- Front half of the guard round a desk fan's impeller. The user takes it off to clean the blades. Datum: the shaft's axis and the plane of the four fixing screws.
- Four steel arms, on the diagonals, lie against its outside at 102.4 mm radius. Each is 1.3 mm thick and held by an M2.5 × 5 screw, pointing at the shaft, over a 0.5 mm washer.
- The impeller is 178 mm across, of soft polyethylene, about 48 Shore D, with the blades' edges rounded to 0.6 mm. Its blades reach 7 mm forward and its nose 17 mm; keep 8 mm from both.
- A badge 20 mm wide, with a flat rim and a hollow dome 1.5 mm high, sits at the centre.
- Load: 30 N from a hand on the centre, without lasting damage.
- It should be open to air and easy to wipe, without sharp corners.
- 50,000 a year.

Spokes, rings, boss and screw lugs meet in many places. Cast in zinc they are one piece with blended corners, which a cloth passes easily. The spokes' sides run into the rim in a 6 mm radius; of the 1.3 mm used at the inner ring, only 0.5 mm would show above the lugs. The die leaves the spokes' long edges square, which is too sharp for a hand with a cloth, so the castings are tumbled before drilling until the edges are round to about 0.3 mm.

Eight spokes stand 45° apart, so four of them end at the lugs and carry load straight to the arms. Each is 2.8 mm wide and 2 mm thick. If all eight shared 30 N equally, 3.75 N × 85 mm on the 1.80 mm³ that the rounded edges leave would give about 177 MPa at the boss, taking no help from the inner ring. Zinc yields near 210. The four at the lugs will carry more and may pass that, so this needs a push test. The gentle dome passes 13 mm ahead of the impeller's nose.

The lugs are about 3 mm thick, drilled and tapped M2.5 after casting, so the guard can come off often without wearing out plastic threads.

The metal enters at the centre. A shallow seat, 20.4 mm wide, takes the badge, which hides what is left of the gate.

The openings admit fingers, which is the price of an open guard. Only the soft blades with their rounded edges make that acceptable; a hard impeller must never run behind it.

The model, in CadQuery:

```python
"""Front guard.

Origin on the shaft's axis in the middle of the rim, 2 mm ahead of the screws' plane; z points forward.
"""

import math
import cadquery as cq

RING_R = 100.5
RIM_D = 3.4
CROWN_Z, CROWN_R, SHOULDER_R, DOME_R = 28, 450, 21, 99.2  # inner face of the spokes
SPOKES, SPOKE_W, SPOKE_T = 8, 2.8, 2
FOOT_R = 6  # blends the spokes' sides into the rim, over the tops of the lugs
BOSS_R, INNER_RING_R = 13.5, 52.5
LUG_R, LUG_W, LUG_SCREW_Z, LUG_THREAD = 102.4, 7.5, -2, 2.5
DIAGONALS = (45, 135, 225, 315)
BADGE_D = 20
BADGE_Z = CROWN_Z + SPOKE_T


def sin(angle):
    return math.sin(math.radians(angle))


def cos(angle):
    return math.cos(math.radians(angle))


def about_z(body, angle):
    return body.rotate((0, 0, 0), (0, 0, 1), angle)


def guard_dome(out):
    """The dome that the spokes lie on, or one so much further out."""
    r, low, top = DOME_R + out, -10, CROWN_Z + out - 0.1
    crown_r, shoulder_r = CROWN_R + out, SHOULDER_R + out
    crown = cq.Vector(0, CROWN_Z - CROWN_R)

    # the shoulder's arc is tangent to the sloping side and to the crown
    foot = cq.Vector(r + 0.5, low)
    up = cq.Vector(-2, top - low).normalized()
    outward = cq.Vector(up.y, -up.x)
    across = (foot - crown).dot(outward) - shoulder_r
    along = math.sqrt((crown_r - shoulder_r) ** 2 - across**2)
    shoulder = crown + outward * across + up * along
    crown_dir = (shoulder - crown).normalized()
    side_end = shoulder + outward * shoulder_r
    shoulder_mid = shoulder + (outward + crown_dir).normalized() * shoulder_r
    crown_end = crown + crown_dir * crown_r

    flat_r = math.sqrt(crown_r**2 - (top - crown.y) ** 2)
    mid_r = (flat_r + crown_end.x) / 2
    crown_mid = (mid_r, crown.y + math.sqrt(crown_r**2 - mid_r**2))
    return (
        cq.Workplane("XZ")
        .moveTo(0, low)
        .lineTo(foot.x, foot.y)
        .lineTo(side_end.x, side_end.y)
        .threePointArc((shoulder_mid.x, shoulder_mid.y), (crown_end.x, crown_end.y))
        .threePointArc(crown_mid, (flat_r, top))
        .lineTo(0, top)
        .close()
        .revolve(360, (0, 0, 0), (0, 1, 0))
    )


def spoke_side(r):
    """The point at radius r on the side of a spoke, for a window centred on +x."""
    angle = 180 / SPOKES - math.degrees(math.asin(SPOKE_W / 2 / r))
    return r * cos(angle), r * sin(angle)


def window_cutter(outline, top):
    """A window's cutter, from the top down to z = -1, with draft."""
    draft = (top + 1) * math.tan(math.radians(0.9))
    bottom = outline.offset2D(-draft, "intersection")[0]
    return cq.Workplane(
        obj=cq.Solid.makeLoft(
            [outline.translate(cq.Vector(0, 0, top)), bottom.translate(cq.Vector(0, 0, -1))], True
        )
    )


def spoke_foot():
    """The blend from both sides of a spoke on +x into the rim, turned about the rim's tangent."""
    w, rim = SPOKE_W / 2 + 0.3, RIM_D / 2 - 0.15  # its ends are sunk a little into the spoke and the rim
    near = FOOT_R * (1 - cos(45))
    return (
        cq.Workplane("YZ", origin=(RING_R, 0, 0))
        .moveTo(-w - FOOT_R, 0)
        .lineTo(-w - FOOT_R, -rim)
        .threePointArc((-w - near, -rim - near), (-w, -rim - FOOT_R))
        .lineTo(w, -rim - FOOT_R)
        .threePointArc((w + near, -rim - near), (w + FOOT_R, -rim))
        .lineTo(w + FOOT_R, 0)
        .close()
        .revolve(360, (0, 0, 0), (1, 0, 0))
    )


def guard_casting():
    half, top, far = 180 / SPOKES, BADGE_Z + 1, 2 * RING_R
    apex = SPOKE_W / 2 / sin(half)

    # windows between the boss and the inner ring
    r = INNER_RING_R - SPOKE_W / 2
    (x0, y0), (x1, y1) = spoke_side(BOSS_R), spoke_side(r)
    inner = (
        cq.Workplane("XY")
        .moveTo(x0, -y0)
        .lineTo(x1, -y1)
        .threePointArc((r, 0), (x1, y1))
        .lineTo(x0, y0)
        .threePointArc((BOSS_R, 0), (x0, -y0))
        .close()
        .val()
    )
    inner = inner.fillet2D(4, [v for v in inner.Vertices() if v.X < 2 * BOSS_R])
    inner = inner.fillet2D(1.3, [v for v in inner.Vertices() if v.X > 2 * BOSS_R])

    # windows outside the inner ring
    r = INNER_RING_R + SPOKE_W / 2
    x0, y0 = spoke_side(r)
    x1, y1 = apex + far * cos(half), far * sin(half)
    outer = (
        cq.Workplane("XY")
        .moveTo(x0, -y0)
        .lineTo(x1, -y1)
        .lineTo(x1, y1)
        .lineTo(x0, y0)
        .threePointArc((r, 0), (x0, -y0))
        .close()
        .val()
    )
    outer = outer.fillet2D(1.3, [v for v in outer.Vertices() if v.X < RING_R])

    guard = cq.Workplane("XY").circle(far).extrude(top).intersect(guard_dome(SPOKE_T))
    outer_cutter = window_cutter(outer, top)
    for angle in (-half, half):  # the outer windows spare the spokes' feet
        outer_cutter = outer_cutter.cut(about_z(spoke_foot(), angle))
    for cutter in (window_cutter(inner, top), outer_cutter):
        for i in range(SPOKES):
            guard = guard.cut(about_z(cutter, half + i * 360 / SPOKES))

    guard = guard.union(cq.Workplane(obj=cq.Solid.makeTorus(RING_R, RIM_D / 2)))

    # lugs for the arms
    w = LUG_W / 2
    lug = (
        cq.Workplane("YZ", origin=(LUG_R, 0, 0))
        .polyline([
            (-w, 0), (0.3 - w, LUG_SCREW_Z - w), (w - 0.3, LUG_SCREW_Z - w),
            (w, 0), (w - 0.3, 2.5), (0.3 - w, 2.5),
        ])
        .close()
        .extrude(DOME_R - LUG_R - 1)
        .edges("|X")
        .edges("<Z or >Z")
        .fillet(1.5)
    )
    for angle in DIAGONALS:
        guard = guard.union(about_z(lug, angle))

    # the badge's seat
    guard = guard.union(
        cq.Workplane("XY", origin=(0, 0, BADGE_Z + 0.4)).circle(BADGE_D / 2 + 1.5).extrude(-1.5)
    )
    guard = guard.cut(
        cq.Workplane("XY", origin=(0, 0, BADGE_Z)).circle(BADGE_D / 2 + 0.2).circle(4).extrude(1)
    )
    return guard.cut(guard_dome(0))


guard = guard_casting()  # tumbled before drilling, until its edges are round to about 0.3 mm
screw_hole = (  # tapped M2.5
    cq.Workplane("YZ", origin=(LUG_R, 0, LUG_SCREW_Z)).circle(LUG_THREAD / 2).extrude(5, both=True)
)
for angle in DIAGONALS:
    guard = guard.cut(about_z(screw_hole, angle))

result = guard
```
